When a servo motor loses power, this disc must hold its shaft with 5.5 N m, clamped with 373 N between a fixed plate in front and a moving one behind. The fixed plate is 68 mm across, bored 48 mm and 2.8 mm thick; from its rear face, the shaft's hub offers full spline teeth from 8.1 mm ahead to 1.7 mm behind (26 teeth, module 1.5, 20 degrees, 42 mm over the tips, thinned 0.08 mm), and three posts leave a circle of 69 mm free. Released, the disc turns at up to 6,000 rpm with 0.12 mm of total clearance and must slide along the hub; the brake may slip at 8.2 N m, and the yearly need is 20,000.

Friction and spline could be separate parts, a lining bonded to a steel carrier. A single pressing in phenolic friction compound saves the bond and the carrier, and this load permits it.

The linings sit as far out as the posts allow, from 29 to 34 mm radius. Holding 5.5 N m then needs a friction of 5.5 / (2 × 373 × 0.0315) = 0.234, and a compound of 0.35 leaves a margin. The linings stand 0.25 mm proud of a 3 mm web, so only they rub, and both are faced because the 3.5 mm over them sets the clearance.

The hub's full teeth end only 1.7 mm behind the plate's face. A boss therefore reaches 2.5 mm forward into the plate's bore, 0.7 mm clear, and makes 4.2 mm of full engagement. At 8.2 N m the teeth press with about 1.5 MPa. The spline is broached after moulding.

The model, in CadQuery:

```python
"""Friction disc. Both linings, their web and a splined boss in one pressing; it slides on the hub. stock: on each lining, before facing; unless it is 0, the bore stays plain, as it is before broaching."""

import math
import cadquery as cq

DISC_T = 3.5
DISC_D, LINING_BORE, DISC_WEB, DISC_BOSS_D, DISC_BOSS_L = 68, 58, 3, 46.6, 2.5
SPLINE_MODULE = 1.5
SPLINE_TEETH = 26
SPLINE_ANGLE = 20
DISC_BORE = 37
DISC_ROOT_D = 42.6


def polar(radius, degrees):
    return radius * math.cos(math.radians(degrees)), radius * math.sin(math.radians(degrees))


def spline(root, tip, thinner=0):
    """The outline of an involute spline between two diameters, with a tooth on X; thinner is taken off each tooth at the pitch circle."""
    pitch = SPLINE_MODULE * SPLINE_TEETH
    base = pitch * math.cos(math.radians(SPLINE_ANGLE))

    def involute(d):
        pressure = math.acos(min(base / d, 1))
        return math.degrees(math.tan(pressure) - pressure)

    def flank(d, way, middle):
        return polar(d / 2, middle + way * (90 / SPLINE_TEETH - math.degrees(thinner / pitch) + involute(pitch) - involute(d)))

    outline = cq.Workplane("XY").moveTo(*flank(root, -1, 0))
    for middle in ring_of(SPLINE_TEETH):
        outline = (
            outline
            .threePointArc(flank(pitch, -1, middle), flank(tip, -1, middle))
            .threePointArc(polar(tip / 2, middle), flank(tip, 1, middle))
            .threePointArc(flank(pitch, 1, middle), flank(root, 1, middle))
            .threePointArc(polar(root / 2, middle + 180 / SPLINE_TEETH), flank(root, -1, middle + 360 / SPLINE_TEETH))
        )
    return outline.close()


def ring_of(count, start=0):
    return [start + 360 * k / count for k in range(count)]


stock = 0

step, lining, rim, boss, bore = (DISC_T - DISC_WEB) / 2, LINING_BORE / 2, DISC_D / 2, DISC_BOSS_D / 2, DISC_BORE / 2 - 0.2
front = [(lining - step, step), (lining + stock, -stock), (rim - 0.1, -stock)]
disc = (
    cq.Workplane("XZ")
    .polyline([(bore, -DISC_BOSS_L), (boss - 0.2, -DISC_BOSS_L), (boss, step), *front, (rim, DISC_T / 2),
               *[(r, DISC_T - z) for r, z in front[::-1]], (bore - 0.08, DISC_T - step), (bore - 0.12, DISC_T / 2)])
    .close()
    .revolve(360, (0, 0), (0, 1))
    .edges("%CIRCLE")
    .filter(lambda e: abs(e.radius() - boss) < 0.01)
    .fillet(0.5)
)
if not stock:
    disc = disc.cut(spline(DISC_BORE, DISC_ROOT_D).extrude(DISC_T, both=True))

result = disc
```
